All the electronics of a rescue vehicle should be built up on the bench and dropped into their plastic box as one unit. Design what they sit on. Datum: the middle of the box, x and y in mm.

- The box is 222 x 330 inside at this level. Four M4 threads stand at (±100, ±150), 9 mm above its floor.
- Battery 76 x 276 x 80, 2.5 kg, edges rounded to 3, at (-68, 0). A strap holds it down with M4 screws at (-68, ±150). It must not slide along x under jolts of 5 g.
- Three circuit boards at (16, -105), (16, 0) and (16, 105), holes 55 x 91 apart, for M3 screws, held 8 mm up.
- Two braking resistors at (76, ±118), each with two M3 holes, at (-10.7, -19.85) and (10.7, 19.85) from its middle, giving off 47 W each in bursts.
- Relay and fuses with M4 screws at (78, 62), (99, 98), (78, -73) and (78, -17).

50 a year.

A sheet with pressed-in nuts and standoffs lets everything be screwed on from above. I choose 2 mm 5052-H32: it is light, takes press-in fasteners, and spreads the resistors' heat, which a plastic tray would not.

The floor is 216 x 322 mm, so it drops in with 3 mm to spare at the ends and 4 mm at the sides. The laser cuts all 28 holes: 4.5 mm for the box's screws, 4.2 mm for standoffs and M3 nuts, 5.4 mm for M4 nuts.

One edge is bent up as a lip, 14 mm high and 200 mm long, 0.2 mm from the battery. Two holes at (-27.7, ±90) take standoffs that stop it on the other side. At 5 g the battery pushes with 123 N. Even at the lip's top that is 1.7 N m over 133 mm³, or 13 MPa. The bend's 2 mm inside radius clears the battery's rounded edge, and a relief at each end of the lip keeps the sheet from tearing.

The part in build123d (millimetres):

```python
"""Tray. The battery stands between a lip and two standoffs."""

from math import asin, atan2, cos, degrees, hypot, radians, sin
from build123d import *

M4_HOLE = 4.5
FOOT_X = 100
FOOT_Y = 120
BOX_FEET, TRAY_SCREWS = ([(i * FOOT_X, k * y) for i in (-1, 1) for k in (-1, 1)] for y in (FOOT_Y, 150))
TRAY_L = 216
TRAY_W = 322
TRAY_T = 2
TRAY_LIP = 14
TRAY_LIP_W = 200
BATTERY, BATTERY_X = (76, 276, 80), -68  # 8S2P of 32700 cells
STRAP_SCREW_Y = 150
PCB_HOLE_AT = (27.5, 45.5)
PCB_X, DRIVER_Y = 16, 105
CONTACTOR_AT = (78, 40)
FUSE_AT = (78, -45)
CHARGE_FUSE_AT = (99, 76)
FUSE_SCREW = 28
DUMP_AT = (76, 118)
DUMP_HOLE_AT = (10.7, 19.85)
CLINCH_HOLE, STANDOFF_HOLE = 5.4, 4.2


def polar(r, angle, centre=(0, 0)):
    return (centre[0] + r * cos(radians(angle)), centre[1] + r * sin(radians(angle)))


def runs(circles, closed=True):
    """The straight runs (start, end, heading) of a line drawn taut round circles (x, y, r); r > 0 turns left."""
    out = []
    for (x0, y0, r0), (x1, y1, r1) in zip(circles, circles[1:] + circles[:1] * closed):
        heading = degrees(atan2(y1 - y0, x1 - x0) + asin((r0 - r1) / hypot(x1 - x0, y1 - y0)))
        out.append((polar(r0, heading - 90, (x0, y0)), polar(r1, heading - 90, (x1, y1)), heading))
    return out


def turn(before, after, r):
    """The angle through which the line turns on a circle, from one heading to the next."""
    return (after - before) % 360 if r > 0 else -((before - after) % 360)


def taut(circles, closed=True, grow=0):
    """The edges of that line, moved to its right by grow."""
    lines, edges = runs(circles, closed), []
    for k, (start, end, heading) in enumerate(lines):
        start, end = polar(grow, heading - 90, start), polar(grow, heading - 90, end)
        edges.append(Edge.make_line(start, end))
        if closed or k + 1 < len(lines):
            x, y, r = circles[(k + 1) % len(circles)]
            angle = turn(heading, lines[(k + 1) % len(lines)][2], r)
            edges.append(Edge.make_three_point_arc(end, *(polar(r + grow, heading - 90 + angle * f, (x, y)) for f in (0.5, 1))))
    return edges


def strip(circles, thickness):
    """The side view of a strip whose middle follows an open taut line."""
    right, left = taut(circles, False, thickness / 2), taut(circles, False, -thickness / 2)
    ends = [Edge.make_line(right[0] @ 0, left[0] @ 0), Edge.make_line(right[-1] @ 1, left[-1] @ 1)]
    face = Face(Wire(right + left + ends))
    return face if face.normal_at().Z > 0 else -face


PCB_HOLES = [(i * PCB_HOLE_AT[0], k * PCB_HOLE_AT[1]) for i in (-1, 1) for k in (-1, 1)]
STANDOFFS = [(PCB_X + x, at + y) for at in (-DRIVER_Y, 0, DRIVER_Y) for x, y in PCB_HOLES]
TAB_AT = 22  # from the middle of the relay, or of the charge fuse, to its screw
TAB_SCREWS = [(x, y + TAB_AT) for x, y in (CONTACTOR_AT, CHARGE_FUSE_AT)]
CLINCHES = [(BATTERY_X, -STRAP_SCREW_Y), (BATTERY_X, STRAP_SCREW_Y), *TAB_SCREWS, (FUSE_AT[0], FUSE_AT[1] - FUSE_SCREW), (FUSE_AT[0], FUSE_AT[1] + FUSE_SCREW)]
DUMPS = [(DUMP_AT[0], k * DUMP_AT[1]) for k in (-1, 1)]
DUMP_HOLES = [(k * DUMP_HOLE_AT[0], k * DUMP_HOLE_AT[1]) for k in (-1, 1)]
DUMP_SCREWS = [(x + u, y + v) for x, y in DUMPS for u, v in DUMP_HOLES]
BATTERY_STOPS = [(BATTERY_X + (BATTERY[0] + STANDOFF_HOLE) / 2 + 0.2, k * 90) for k in (-1, 1)]
LIP_BEND_X = BATTERY_X - BATTERY[0] / 2 - 0.2 + TRAY_T  # where the bend begins


def tray_blank():
    """The floor of the tray, with a relief at each end of the lip."""
    with BuildSketch() as blank:
        RectangleRounded(TRAY_L, TRAY_W, 5)
        with Locations((LIP_BEND_X + TRAY_T, 0)):
            Rectangle(TRAY_LIP, TRAY_LIP_W + 3 * TRAY_T, align=(Align.MAX, Align.CENTER), mode=Mode.SUBTRACT)
        for points, d in ((TRAY_SCREWS, M4_HOLE), (STANDOFFS + BATTERY_STOPS + DUMP_SCREWS, STANDOFF_HOLE), (CLINCHES, CLINCH_HOLE)):
            with Locations(points):
                Circle(d / 2, mode=Mode.SUBTRACT)
    return blank.sketch


t, blank = TRAY_T, tray_blank()
lip = strip([(LIP_BEND_X + 2 * t, t / 2, 0), (LIP_BEND_X, 2 * t, -1.5 * t), (LIP_BEND_X - 1.5 * t, TRAY_LIP, 0)], t)
with BuildPart() as part:
    extrude(blank, amount=t)
    extrude(Plane.XZ * lip, amount=TRAY_LIP_W / 2, both=True)

result = part.part
```
